One side of our stone polisher's bridge is both carried and steered by a single rail. This is that rail; the other side only carries.

It lies on the 12 mm floor of a straight steel channel, 156 mm wide inside. Heights are from that floor, lengths from the channel's middle. Two steel wheels run on it with their axles 140 mm up. Each has a groove with a flat floor 29.3 mm wide at 90 mm radius, and flanks that open at 30° to the vertical over 18 mm of depth. The wheels should carry on the groove's floor, and the flanks should only guide.

Wheel centres travel to ±2,000 mm. End buffers begin at ±2,200 mm, low enough to foul the rail.

The worst wheel load is 12 kN, with 1.4 kN sideways. Grit and water get past the scrapers. 30 a year.

The groove's 30° flanks match a hexagon lying on one flat, so I can use bright C45 hexagon bar and need no profile milling. The height from floor to wheel is 140 - 90 = 50 mm, which is a 50 mm bar. Its top face is 28.9 mm wide and leaves 0.2 mm at each side of the groove's floor, so the top carries and the flanks guide.

The bar is sawn to 4,360 mm, which ends 20 mm short of each buffer. Eleven M10 countersunk screws at 420 mm pitch hold it down through the top, so nothing stands in the wheels' way.

The screw heads are 22.4 mm wide and leave only 6.5 mm of running face beside them. There 12 kN gives a contact pressure of about 870 MPa, against 410 MPa elsewhere. That, and the grit, is why the upper half is hardened to 52 HRC, 2 mm deep.

The part in build123d (millimetres):

```python
"""Hexagon rail."""

from build123d import *

RAIL_L = 4360
HEX_RAIL_AF = 50
RAIL_SCREWS = [(k - 5) * 420 for k in range(11)]
UP = Location()


def on_face(z, points, way=UP):
    return [Pos(x, y, z) * way for x, y in points]


def countersunk(d, depth, places):
    """Clearance holes for ISO 10642 screws in the open part."""
    with Locations(*places):
        CounterSinkHole(d * 1.1 / 2, d * 2.24 / 2, depth, 90)


with BuildPart() as rail:
    with BuildSketch(Plane.YZ):
        with Locations((0, HEX_RAIL_AF / 2)):
            RegularPolygon(HEX_RAIL_AF / 2, 6, major_radius=False)
    extrude(amount=RAIL_L / 2, both=True)
    countersunk(10, HEX_RAIL_AF, on_face(HEX_RAIL_AF, [(x, 0) for x in RAIL_SCREWS]))

result = rail.part
```
